Along each long side of an equipment case, one part ties the floor tray to the cover and both end caps. The unit is lifted by its chamber, so this part only holds the case walls together.

Heights are from the underside, lengths from the gas axis (minus is forward).

- It lies against the inner faces of all these walls, which share one plane. They are 2 mm 5052-H32 aluminium.
- Tray wall: from -177 to 165 mm, flat from 4 to 16.5 mm up. Permanent joint.
- Cover wall: starts 17 mm up. M3 screws at -167.5, -6 and 155.5 mm.
- End caps: M3 screws at -199 and 183.5 mm.
- All screws are 24 mm up and driven from outside; nobody can hold a nut inside.
- Room: end walls at -233.5 and 200.5 mm, the rear one with 2 mm radius in its corners; another strip in the same plane starts 35 mm up.
- 2,000 a year.

All the walls share one inner plane, so a flat strip reaches them without a bend. It is laser cut from 5052-H32, like the tray, and powder coated with it.

The strip runs from 5 to 33 mm up. Its lower edge clears the tray's bend by 1 mm and leaves an 11.5 mm lap on the tray. That is too short for spot welds: two 2 mm aluminium sheets need about 22 mm, and the tray wall has only 12.5 mm of flat. Five 3.2 mm countersunk aluminium blind rivets, set from outside, therefore join the strip to the tray wall. The strip's 3.3 mm holes for them are 10.75 mm up and 70 mm apart, from -146 to 134 mm; the rivets sit 5.75 mm from the edges and need 4.8 mm (1.5 x 3.2). The tray's designer is asked for five 3.3 mm holes at the same places, countersunk 120° on the outside so that the heads lie flush. Its upper edge stays 2 mm below the next strip and gives the cover 16 mm to lie on. At 418 mm long, it ends 8 mm short of each end wall and so clears the radius at the rear.

Two millimetres of sheet would hold only four turns of an M3 thread (2 / 0.5). The five screw holes are therefore 4.2 mm, for press-in nuts, which also stay in place when the screws are driven from outside.

The part in build123d (millimetres):

```python
"""Side rail, drawn lying flat: x runs from the gas axis, y is the height above the case's underside."""

from build123d import *

M3 = (3, 0.5, 2.5, 3.4)  # diameter, pitch, core, clearance
M4 = (4, 0.7, 3.3, 4.5)
DOWN = (Align.CENTER, Align.CENTER, Align.MAX)
LENGTH = 438
FRONT = -235.5
REAR = FRONT + LENGTH
FRONT_CAP = 58
REAR_CAP = 37
FRONT_SEAM, REAR_SEAM = FRONT + FRONT_CAP, REAR - REAR_CAP
COVER_X = (FRONT_SEAM + REAR_SEAM) / 2
T = 2
RAIL_Z = (5, 33)
LOW_ROW = 24
INSET = 10
FRONT_SCREW_X = FRONT + 36.5
REAR_SCREW_X = REAR - 19
CLINCH = {M3: (4.2, 6.3, 1.5), M4: (5.4, 7.9, 2)}  # shank, body, height
RAIL_X = (FRONT_SCREW_X, FRONT_SEAM + INSET, COVER_X, REAR_SEAM - INSET, REAR_SCREW_X)
RIVET_HOLE, RIVET_ROW, RIVET_PITCH = 3.3, 10.75, 70  # 3.2 mm blind rivets, midway up the lap on the tray wall


def bore(places, d, depth):
    with Locations(*places):
        Cylinder(d / 2, depth, align=DOWN, mode=Mode.SUBTRACT)


def slab(size, radius, low, high):
    with BuildPart() as part:
        with BuildSketch(Plane.XY.offset(low)):
            RectangleRounded(*size, radius)
        extrude(amount=high - low)
    return part.part


with BuildPart() as rail:
    add(Pos((FRONT + REAR) / 2, sum(RAIL_Z) / 2) * slab((LENGTH - 2 * INSET, RAIL_Z[1] - RAIL_Z[0]), T, 0, T))
    bore([(x, LOW_ROW, T) for x in RAIL_X], CLINCH[M3][0], T)
    bore([(COVER_X + k * RIVET_PITCH, RIVET_ROW, T) for k in range(-2, 3)], RIVET_HOLE, T)

result = rail.part
```
